- Job: the spring and backbone of a coping saw. It holds a 165 mm blade taut between two eyes.
- Datum: the axis through both eyes. The blade's pull runs 1.5 mm off it, on the side away from the frame's back.
- Front eye: takes a 7 mm shank that turns. A 12 mm head bears on its outer face, and a clip sits 3.1 mm inboard of that face.
- Rear eye: takes an M6 screw. It is clamped between an 8 mm shoulder inside and a 20 mm ferrule outside.
- Strung, the front eye's outer face is 182 mm from the rear eye's inner face.
- The screw can draw the eyes together by up to 23 mm.
- Pull when strung: at least 70 N on every frame, held for years without set.
- At least 130 mm clear behind the blade.
- Mass: 160 g at most.
- 100,000 a year.

The pull must come from the frame's own spring, so it is made wider than 182 mm and drawn in. I use 7 mm C45 rod, bent to a U, tempered to 30 HRC and nickel plated.

Left round, it gives about 4 N/mm. Rod of 8 mm would weigh about 184 g. So the back, corners and upper legs are pressed to 8 × 5 mm, deep in the frame's plane. The area stays the same, and the rate rises to about 6.5 N/mm.

A spread of 17 mm then gives 110 N. Corners 1 degree out cost about 5 mm of spread, which still leaves 76 N. Stress in the back is 110 × 153 × 4 / 187 = 360 MPa, about half of yield.

The tips are pressed the other way, to 2.8 × 13.7 mm. That makes flat seats, fits inside the clip and leaves 3 mm of metal round each eye. The eyes have 0.4 mm of play. The corners bend at 19 mm radius, 2.7 times the rod.

The model, in CadQuery:

```python
"""Frame, as it stands when strung. It is made with its eyes 17 mm further apart."""

import math

import cadquery as cq

PIN_SPACING = 165
FRONT_PIN, REAR_PIN = 8, 9  # to the blade's pin
NOSE_D = 7
SCREW_D = 6
ROD_D, BEND_R, KNEE_Y, LEG_L = 7, 19, 29.5, 101.5
SPLAY, CROWN = 3, 2.5  # degrees by which the legs lean in and the back rises
FLAT_Y, FLAT_STEP, FLAT_SWELL = 66, 1, 6  # where the flats begin, and the lengths in which they reach their thickness and width
FLAT_W, FLAT_T, FLAT_EDGE = 8, 5, 1.5  # pressed, so the rod's section area stays
TIP_END, TIP_Y = 7, 17
TIP_T, TIP_W, TIP_EDGE, TIP_BLEND = 0.4 * ROD_D, 1.96 * ROD_D, 1.2, 1.2 * ROD_D
FRONT_EYE_D, REAR_EYE_D = NOSE_D + 0.4, SCREW_D + 0.4
EYE_X = (PIN_SPACING + FRONT_PIN + REAR_PIN) / 2
EYES = (-EYE_X, FRONT_EYE_D), (EYE_X, REAR_EYE_D)

pierced = True

# Centre line of the rod: straight, knee, leg, corner and half the back
splay, crown = math.radians(SPLAY), math.radians(CROWN)
across = cq.Vector(math.cos(splay), math.sin(splay), 0)
along = cq.Vector(-math.sin(splay), math.cos(splay), 0)
knee_end = cq.Vector(EYE_X - BEND_R, KNEE_Y, 0) + across * BEND_R
leg_end = knee_end + along * LEG_L
corner_end = leg_end - across * BEND_R + cq.Vector(math.sin(crown), math.cos(crown), 0) * BEND_R
back_mid = cq.Vector(0, corner_end.y + corner_end.x * math.tan(crown / 2), 0)

round_end = knee_end + along * ((FLAT_Y - knee_end.y) / along.y)
flat_start = round_end + along * FLAT_SWELL

lower_line = (
    cq.Workplane("XY")
    .moveTo(EYE_X, TIP_Y + TIP_BLEND)
    .lineTo(EYE_X, KNEE_Y)
    .tangentArcPoint(knee_end, relative=False)
    .lineTo(round_end.x, round_end.y)
)
upper_line = (
    cq.Workplane("XY")
    .moveTo(flat_start.x, flat_start.y)
    .lineTo(leg_end.x, leg_end.y)
    .tangentArcPoint(corner_end, relative=False)
    .tangentArcPoint(back_mid, relative=False)
)

tip = cq.Sketch().rect(TIP_T, TIP_W).vertices().fillet(TIP_EDGE)
rod = cq.Sketch().circle(ROD_D / 2)
step = cq.Sketch().rect(ROD_D, FLAT_T).vertices().fillet(FLAT_EDGE)
flat = cq.Sketch().rect(FLAT_W, FLAT_T).vertices().fillet(FLAT_EDGE)

# Pressed tip
tip_plane = cq.Workplane("XZ", origin=(EYE_X, TIP_Y, 0))
blend = tip_plane.placeSketch(tip, rod.moved(cq.Location(cq.Vector(0, 0, -TIP_BLEND)))).loft()
frame = blend.union(
    cq.Workplane("XZ", origin=(EYE_X, TIP_Y, 0)).placeSketch(tip).extrude(TIP_Y + TIP_END)
)

# Round lower leg, and the shoulder where it swells into the flats
lower_leg = (
    cq.Workplane("XZ", origin=(EYE_X, TIP_Y + TIP_BLEND, 0))
    .placeSketch(rod)
    .sweep(lower_line, transition="transformed")
)
shoulder = (
    cq.Workplane(cq.Plane(round_end, across, along * -1))
    .placeSketch(
        rod,
        step.moved(cq.Location(cq.Vector(0, 0, -FLAT_STEP))),
        flat.moved(cq.Location(cq.Vector(0, 0, -FLAT_SWELL))),
    )
    .loft(ruled=True)
)

# Flattened upper leg, corner and back
upper_leg = (
    cq.Workplane(cq.Plane(flat_start, across, along * -1))
    .placeSketch(flat)
    .sweep(upper_line, transition="transformed")
)
frame = frame.union(lower_leg).union(shoulder).union(upper_leg)
frame = frame.mirror("YZ", union=True)

if pierced:
    for x, diameter in EYES:
        frame = frame.cut(
            cq.Workplane("YZ", origin=(x, 0, 0)).circle(diameter / 2).extrude(ROD_D / 2, both=True)
        )

result = frame
```
